A toothed belt with 5 mm pitch, 15 mm wide, must be locked to the slide that it pulls, with up to 370 N in either direction and no slip, because position control depends on it. The belt's smooth back lies against a flat face on the slide; measured from that face, the belt is 1.65 mm thick between its teeth, the teeth are 1.9 mm high, 2.9 mm wide at the root and 1.8 mm at the tip, and the belt's other run comes no nearer than 30 mm. A floor 40 mm long and 14 mm deep, 8.5 mm below the belt's middle, has two M4 threads 24 mm apart and 8.5 mm from the face; 450 a year.

Friction alone could creep, so this block meshes with the belt. It is milled from 6061-T6, 40 mm long to match the floor, and holds eight teeth: 370 / 8 = 46 N each.

Its face stands 1.65 mm from the slide's face, exactly the belt's thickness between teeth. The grooves are 2.1 mm deep for 1.9 mm teeth, so the belt bears on its lands and not on its tooth tips. They run right through the height, and the block drops in from above. They are 2.9 mm wide, just as wide as the teeth at the root, and the tapered teeth lose their play as the block is pushed home. Grooves of 3.2 mm would slip on more easily, but the screws pull down, not against the belt, so it could shift 0.3 mm at each reversal.

The height is 18.5 mm, from the floor to 2.5 mm above the belt's edge. Two 4.5 mm holes go straight down to the threads. They leave 2.5 mm of metal behind the grooves, and their play lets the block be pushed against the belt before tightening.

At 14 mm its back lines up with the floor's edge, far from the other run.

The model, in build123d:

```python
"""Belt clamp."""

import math
from build123d import *

MAIN_PITCH = 5
MAIN_TEETH = 20
BELT_BACK = 17
TOOTH_5M = (0.57, 1.9, 1.45, 0.9)
CLAMP_L, CLAMP_H, CLAMP_SCREWS = 40, 18.5, [(-12, -8.5), (12, -8.5)]
TONGUE_W = 32
TONGUE_FLOOR = (14, 7.5)
THREADS = {3: (0.5, 3.4, 6.5), 4: (0.7, 4.5, 8), 5: (0.8, 5.5, 10), 6: (1, 6.6, 11), 8: (1.25, 9, 15), 10: (1.5, 11, 18), 16: (2, 17.5, 26), 20: (2.5, 22, 33)}
FACES = {"+z": (0, 0, 0), "-z": (180, 0, 0), "+x": (0, 90, 0), "-x": (0, -90, 0), "+y": (-90, 0, 0), "-y": (90, 0, 0)}
DOWN = (Align.CENTER, Align.CENTER, Align.MAX)
CUT = Mode.SUBTRACT


def both(size, middle=0):
    return (middle - size, middle + size)


def row(pitch, count, middle=0):
    return [middle + pitch * (k - (count - 1) / 2) for k in range(count)]


def on(face, level, spots):
    """Seats on a flat face, each with its z pointing out of the material; spots give the other two coordinates in the order x, y, z."""
    k = "xyz".index(face[1])
    return [Location((*spot[:k], level, *spot[k:]), FACES[face]) for spot in spots]


def block(x, y, z, mode=Mode.ADD):
    """A box between the two values of x, of y and of z."""
    with Locations(tuple(sum(span) / 2 for span in (x, y, z))):
        Box(*(abs(span[1] - span[0]) for span in (x, y, z)), mode=mode)


def drill(seats, d, depth):
    with Locations(*seats):
        Cylinder(d / 2, depth, align=DOWN, mode=CUT)


def clear(seats, thread, depth, sink=0):
    drill(seats, THREADS[thread][1], depth)
    if sink:
        drill(seats, THREADS[thread][2], sink)


land, depth, root, _ = TOOTH_5M
face, low = MAIN_PITCH * MAIN_TEETH / math.tau - land - BELT_BACK, TONGUE_FLOOR[1] - TONGUE_W / 2
with BuildPart() as clamp:
    block(both(CLAMP_L / 2), (-TONGUE_FLOOR[0], round(face, 2)), (low, low + CLAMP_H))
    for x in row(MAIN_PITCH, CLAMP_L // MAIN_PITCH):
        block(both(root, x), (round(face - depth - 0.2, 2), 0), (low, low + CLAMP_H), CUT)  # HTD 5M teeth, without play at the root
    clear(on("+z", low + CLAMP_H, CLAMP_SCREWS), 4, CLAMP_H)

result = clamp.part
```
